A 26 g quadcopter lands on hard floors on four of these, one under each motor pod. The foot should soften the landing and must not fall out.

Heights above the floor, on the motor's axis, in mm:
- Pod: tip at z 4.2, with a 1.7 hole through a 1 mm floor. Above the floor a pocket widens from 3.8 across at z 5.2 to 5 at z 8.75.
- Motor: flat cap at z 8.9. The motor should be held up against its seat without rattling.
- Two wires leave the cap near its edge, 2 from the axis.
- The foot is dropped in from above, before the motor.
- Worst load: a 10 N knock down on the pod while the craft stands.
- Yearly need: 800,000.

One soft moulding can do both jobs, so I choose TPE. A peg 1.6 mm across reaches from the floor up through the pod's hole and shows for 4.2 mm. Its end is rounded.

A collar 3.4 mm across and 1 mm thick lies on the pod's floor. It is twice as wide as the hole, so it holds the foot against a pull from below.

Above the collar a 2 mm stem runs up to z 9.25, which is 0.35 mm more than the room under the cap. That squeezes its 3.05 mm by 11% and keeps the motor pressed up. The stem's edge is 1 mm from the axis, clear of the wires.

Landing shock goes up the stem into the motor, cushioned by the rubber. At 10 N the peg sees 10 / 2.0 mm² = 5 MPa and will squash heavily, so that knock has to be tested.

The part in CadQuery (millimetres):

```python
"""Foot."""

import cadquery as cq

WALL = 1.0
POD_TIP_Z = 4.2
FOOT_D, FOOT_COLLAR_D, FOOT_STEM_D, FOOT_SQUEEZE = 1.6, 3.4, 2, 0.35
MOTOR_Z = 8.9


def turned(*points):
    """A solid of revolution about z, from the corners (r, z) of its section."""
    return cq.Workplane("XZ").polyline(points).close().revolve(360, (0, 0), (0, 1))


def make_foot():
    """A peg with a collar; its stem is squeezed under the motor's cap."""
    seat, top = POD_TIP_Z + WALL, MOTOR_Z + FOOT_SQUEEZE
    return (
        turned((0, 0), (FOOT_D / 2 - 0.05, 0), (FOOT_D / 2, seat), (FOOT_COLLAR_D / 2, seat), (FOOT_COLLAR_D / 2, seat + WALL),
               (FOOT_STEM_D / 2, seat + WALL), (FOOT_STEM_D / 2 - 0.05, top), (0, top))
        .faces("<Z").edges().fillet(0.5)
    )


result = make_foot()
```
